Each cabinet of a hotel robot is a loose plastic box that needs a floor under it. The box is 341 wide and 306 deep, weighs under 1.5 kg and holds up to 10 kg.

Datum: the robot's middle line, y backwards, z 0 at the box's underside. The box reaches from y −162 to 144. Four upright bars carry the shelf. Their inner faces lie at x ±176, each bar is 20 mm deep, and they are centred at y −92 and 40. Each has an M4 thread across it at z −14. Two M4 screws come down through the box's floor at x ±55, y −135; there is no room to hold a nut below.

Ahead of y −116, door hinges reach in to x 171. Three things lie close under the shelf's front, their tops at z −3: below the lower shelf a door latch, from x −147 to −113, and a hinge arm that swings with the door and reaches in to x 124; below the upper shelf a camera, x ±30. The upper box holds only 5 kg. The robot's total mass is limited, so save weight. Two per robot, 1,200 a year.

Sheet spans the 352 mm between the uprights with the fewest parts: 2 mm mild steel, laser-cut, bent and zinc-plated. A lip 22 mm deep is bent down on each side. It lies flat against both bars, and 4.5 mm holes at z −14 take the screws.

Two windows of 90 x 190 mm would save about 0.5 kg, but the shelf lacks the room to sag that they need. In a sheet that starts at y −164, under the whole box, they would leave strips 57.5 mm wide across the front and back. If these alone carried the 113 N as simple beams, they would see 63 MPa and sag 3.7 mm. That is 1.9 mm over the latch, 1.6 mm over the hinge arm and, with 64 N on the upper shelf, 2.1 mm over the camera, yet each would lie only 1 mm under the sheet. So the sheet has no windows.

Even whole, that sheet, with its own 16 N, would sag 0.8, 0.7 and 1.0 mm at these places, which leaves nothing over the camera for what a bent sheet varies by. The front edge therefore lies at y −146, behind the latch, which ends at y −148, and the camera's top edge at y −156. Above these two there is only the box, which overhangs the sheet by 16 mm; it has 3 mm of room and comes down by 1.0 mm at most. With their own 15 N, the 287 mm of depth that remain see 29 MPa and sag 1.7 mm in the middle and 0.7 mm over the hinge arm, which leaves 0.3 mm there. The shelf is pushed up while its side screws are tightened, so that the play in their holes takes none of this. It weighs 1.6 kg, about 0.4 kg more than with the windows.

The side lips end short of the front, which adds somewhat to the sag; the box's own stiffness should reduce it. A loading test must show that the shelf stays clear of the hinge arm.

The plate is 344 mm wide between the bends, but only 338 ahead of y −116, so that it stays clear of the hinges. Clinch nuts in 5.4 mm holes at x ±55 give the box's screws a thread without access from below. The rear corners are rounded to 35 mm.

The part in CadQuery (millimetres):

```python
"""Shelf."""

import math

import cadquery as cq

WALL = 3
SHEET = 2
FRAME_X = 176
UPRIGHT_D = 20
UPRIGHT_YS = (-92, 40)
CABINET_D = 300
PORTAL_Y = -166
LINER_Y = PORTAL_Y + SHEET
LINER_FRONT = LINER_Y + 2  # the box's front
LINER_BACK = LINER_FRONT + CABINET_D + 2 * WALL
SHELF_FRONT = -146  # behind the door latch and the camera, which leave a sheet over them too little room to sag
SHELF_LIP = 22
SHELF_SCREW_Z = -14
LINER_SCREW = (55, -135)
CLEAR = {2.2: 2.6, 2.9: 3.4, 3: 3.4, 3.5: 4, 4: 4.5, 5: 5.5, 6: 6.6, 8: 9}
CLINCH_NUT_D = 5.4
SIDES = (1, -1)


def both_sides(half):
    return [*half, *[(-p[0], *p[1:]) for p in half[::-1]]]


def pair(points):
    return [(s * p[0], *p[1:]) for p in points for s in SIDES]


def flange(x, y, width, leg, t=SHEET):
    """A leg bent down from the +x edge of a sheet, with an inner radius of one thickness. x: that edge, y: the back end of the leg."""
    c = math.sqrt(0.5)
    return (
        cq.Workplane("XZ", origin=(x, y, 0))
        .moveTo(0, 0)
        .threePointArc((2 * t * c, 2 * t * (c - 1)), (2 * t, -2 * t))
        .lineTo(2 * t, -leg)
        .lineTo(t, -leg)
        .lineTo(t, -2 * t)
        .threePointArc((t * c, t * (c - 2)), (0, -t))
        .close()
        .extrude(width)
    )


edge, back = FRAME_X - 2 * SHEET, LINER_BACK - WALL
first, last = UPRIGHT_YS[0] - UPRIGHT_D / 2, UPRIGHT_YS[1] + UPRIGHT_D / 2

shelf = (
    cq.Workplane("XY")
    .polyline(both_sides([(FRAME_X - 7, SHELF_FRONT), (FRAME_X - 7, first - 14), (edge, first - 8), (edge, back)]))  # narrower beside the door hinges
    .close()
    .extrude(-SHEET)
    .edges("|Z and (not >Y)")
    .fillet(3)
    .edges("|Z and >Y")
    .fillet(35)
    .faces(">Z")
    .workplane(origin=(0, 0, 0))
    .pushPoints(pair([LINER_SCREW]))
    .hole(CLINCH_NUT_D)
)

lip = flange(edge, last, last - first, SHELF_LIP)
shelf = shelf.union(lip).union(lip.mirror("YZ"))

screws = (
    cq.Workplane("YZ", origin=(-FRAME_X, 0, 0))
    .pushPoints([(y, SHELF_SCREW_Z) for y in UPRIGHT_YS])
    .circle(CLEAR[4] / 2)
    .extrude(2 * FRAME_X)
)

result = shelf.cut(screws)
```
